This is the moving top of a 50 Hz magnetic circuit. It bridges two ground, greased poles, each 70 × 70, and slides lengthways on and off them. Datum: the first pole's axis, at pole level.

- Poles centred at x = 0 and 355. Flux density 1.45 T, so each pulls with up to 4 kN. The gap should stay under 0.05 mm.
- Two rails, 11 thick, lie against its sides at a slight slope. Their screws go into threaded inserts, 11.9 across and 20 long, bonded in from each side at x = 0, 177.5 and 355, at heights of 36.6, 35.0 and 33.3.
- Room: x from -93 to 405, and 73 wide between the cheeks.
- Rings of 100 mm bore and up are threaded over yoke and rails.

Dry workshop, 400 a year.

Solid steel would heat itself at 50 Hz, so the yoke is a bonded stack of 0.5 mm M400-50A sheet, standing on edge so that flux runs within each sheet from pole to pole.

The section matches the poles, 70 × 70. It measures 99 mm across corners. The rails, 35 high, make it 92 mm wide and lie up to 2 mm off its mid-height, so yoke and rails together need 99.6 mm and pass the 100 mm bore with only 0.4 mm to spare. The length is 430 mm, 2.5 mm past each pole's outer face, and the weight about 16 kg.

The underside is ground after bonding, since only that keeps the gap under 0.05 mm at both poles. At each end it rises 1.5 mm over 5 mm, so the leading edge climbs onto the grease instead of scraping it off. This costs 2.5 mm of contact at each pole's outer edge.

Three 12 mm cross holes take the inserts, which stop short of each other, so no screw passes right through the sheets. The holes step down along the yoke because the rails are fitted at a slight slope.

CAD program (build123d, mm):

```python
"""Sliding yoke. For bores from 100 mm. Shallow ramps lead its ground underside onto the greased poles.

x = 0 is the first pole's axis; pole level is z = 360 here, not 0.
"""

from math import asin, degrees
from build123d import *

DECK_TOP = 105
LEG = 70
WINDOW_W, WINDOW_H = 250, 255
SLEEVE_D = 140
COIL_X = LEG / 2 + WINDOW_W + SLEEVE_D / 2
POLE_Z = DECK_TOP + WINDOW_H
YOKE_LENGTH = 430
YOKE_LEAD_IN = (5, 1.5)
INSERT_D = 12
TRACK = 26.4
TRACK_Z = 397
YOKE_SCREWS = [(x, TRACK_Z) for x in (0, COIL_X / 2, COIL_X)]
ROLLER_D = 26
ROLLER_X = (-80, 5)  # the front pair carries the rails and the rear pair holds them down; past 260 of travel they change roles
ROLLER_MIDDLE, ROLLER_STEP = sum(ROLLER_X) / 2, 0.4  # the rear pair stands so much higher
RAIL_FALL = degrees(asin((ROLLER_STEP + TRACK - ROLLER_D) / (ROLLER_X[1] - ROLLER_X[0])))
ON_RAILS = Pos(ROLLER_MIDDLE, 0, TRACK_Z) * Rot(0, RAIL_FALL, 0) * Pos(-ROLLER_MIDDLE, 0, -TRACK_Z)
YOKE_HOLES = [(hole.X, hole.Z) for hole in ((ON_RAILS * Pos(x, 0, z)).position for x, z in YOKE_SCREWS)]


def outline(points):
    """A polygon whose face looks up, whichever way its corners run."""
    points = list(points)
    area = sum(a[0] * b[1] - b[0] * a[1] for a, b in zip(points, points[1:] + points[:1]))
    return Face(Wire.make_polygon(points if area > 0 else points[::-1]))


def both_sides(points):
    """Corners on the +x side, then their mirror images."""
    return [*points, *[(-u, v) for u, v in reversed(points)]]


half, (run, rise) = YOKE_LENGTH / 2, YOKE_LEAD_IN
with BuildPart() as yoke:
    with BuildSketch(Plane.XZ):
        with Locations((COIL_X / 2, POLE_Z)):
            add(outline(both_sides([(half - run, 0), (half, rise), (half, LEG)])))
        with Locations(YOKE_HOLES):
            Circle(INSERT_D / 2, mode=Mode.SUBTRACT)
    extrude(amount=LEG / 2, both=True)

result = yoke.part
```
